In a vacuum interrupter this stem carries the moving contact, brings it 630 A, and passes out of the vacuum through a bellows that must never be twisted. Measured from the back of the contact's cup, whose 6 mm floor has a 16 mm bore with a support ring of the same bore behind it, the bellows' 1 mm shield is brazed on at 6 mm, the bellows of 29 mm bore follows, a plastic guide, whose 22.15 mm bore has a flat 10.1 mm from the axis, reaches from 22.5 to 47.5 mm with the contacts open, and a current clamp of 22 mm bore grips the last 16 mm before the outer end at 76 mm, where an M12 stud screws in 20 mm deep. The stem moves 9 mm, or 12 mm with worn contacts, pushes with up to 1,990 N, is vacuum brazed to its neighbours, and is needed 3,000 times a year.

Oxygen-free copper is used because the stem is brazed in vacuum and stays there; ordinary copper's oxygen would spoil both. It is turned from both ends, then the flat is milled. The clamp's seat is silvered only after brazing: silver on copper melts into it at about 780 °C, and the usual silver-copper braze is run hotter than that.

- Shank: 22 mm less running play, 372 mm² beside the flat, or 1.7 A/mm². Between clamp and thread's end the M12 hole leaves about 259 mm², or 2.4 A/mm², over only 7 mm.
- Spigot: 16 mm, 8 mm long. It passes the cup's 6 mm floor and centres the support ring with the last 2 mm.
- Collar: 28 x 6 mm, with the cup on one face and the bellows' shield on the other. It spreads 1,990 N over 415 mm², or 4.8 MPa.
- Flat: 10 mm from the axis and 65 mm long, so it lies in the guide over the whole travel and keeps the bellows from twisting.
- Thread: 23 mm deep for the 20 mm stud.

The part in FreeCAD (millimetres):

```python
"""Moving stem. z runs outward from the middle of the interrupter; with the contacts open, the back of the contact's cup lies at z = 24.5. The flat keeps the bellows from twisting."""

import FreeCAD as App
import Part
from FreeCAD import Vector

PITCH = {3: 0.5, 4: 0.7, 5: 0.8, 6: 1, 8: 1.25, 10: 1.5, 12: 1.75, 16: 2, 20: 1.5}  # M20 is fine
TAP_DRILL = {3: 2.5, 4: 3.3, 5: 4.2, 6: 5, 8: 6.8, 10: 8.5, 12: 10.2, 20: 18.5}
TAP_ROOM = 2
RUN = 0.05  # running play, off the shaft
BOTTLE_MID = 50.5
CERAMIC_L = 58
SHIELD_T = 1
SEAL_CUP_H = 10
SEAL_CUP_T = 1.5
BOTTLE_HALF = SHIELD_T + CERAMIC_L + SEAL_CUP_H
GAP = 9
CONTACT_T = 4
CUP_H = 16
STEM_R = 11
STEM_FLAT = 10
SPIGOT_R = 8
SPIGOT_L = 6
STEM_SEAT = GAP / 2 + CONTACT_T + CUP_H
BELLOWS_L = 36
STEM_END, STEM_THREAD, STEM_FLAT_L = -50, 23, 65


def half_section(*points):
    """Radius and height, to be revolved about z."""
    corners = [Vector(r, 0, z) for r, z in points]
    return Part.Face(Part.makePolygon(corners + corners[:1]))


def tap(piece, d, depth, z):
    """Blind thread downward from the face at z; the core hole goes on."""
    top, down = Vector(0, 0, z), Vector(0, 0, -1)
    thread = Part.makeCylinder(d / 2, depth, top, down)
    core = Part.makeCylinder(TAP_DRILL[d] / 2, depth + TAP_ROOM * PITCH[d], top, down)
    return piece.cut(thread).cut(core)


tip, end = STEM_SEAT - SPIGOT_L - 2, BOTTLE_MID - STEM_END
collar_end = BOTTLE_HALF - SEAL_CUP_T - BELLOWS_L - SHIELD_T
spigot_r, stem_r = SPIGOT_R - RUN / 2, STEM_R - RUN / 2
chamfer = 0.5

stem = half_section(
    (0, tip),
    (spigot_r - chamfer, tip),
    (spigot_r, tip + chamfer),
    (spigot_r, STEM_SEAT),
    (14, STEM_SEAT),
    (14, collar_end),
    (stem_r, collar_end),
    (stem_r, end - chamfer),
    (stem_r - chamfer, end),
    (0, end),
).revolve(Vector(0, 0, 0), Vector(0, 0, 1), 360)
stem = stem.cut(Part.makeBox(30, 4, STEM_FLAT_L, Vector(-15, STEM_FLAT, end - STEM_FLAT_L)))
stem = tap(stem, 12, STEM_THREAD, end)

result = stem
Part.show(result)
```
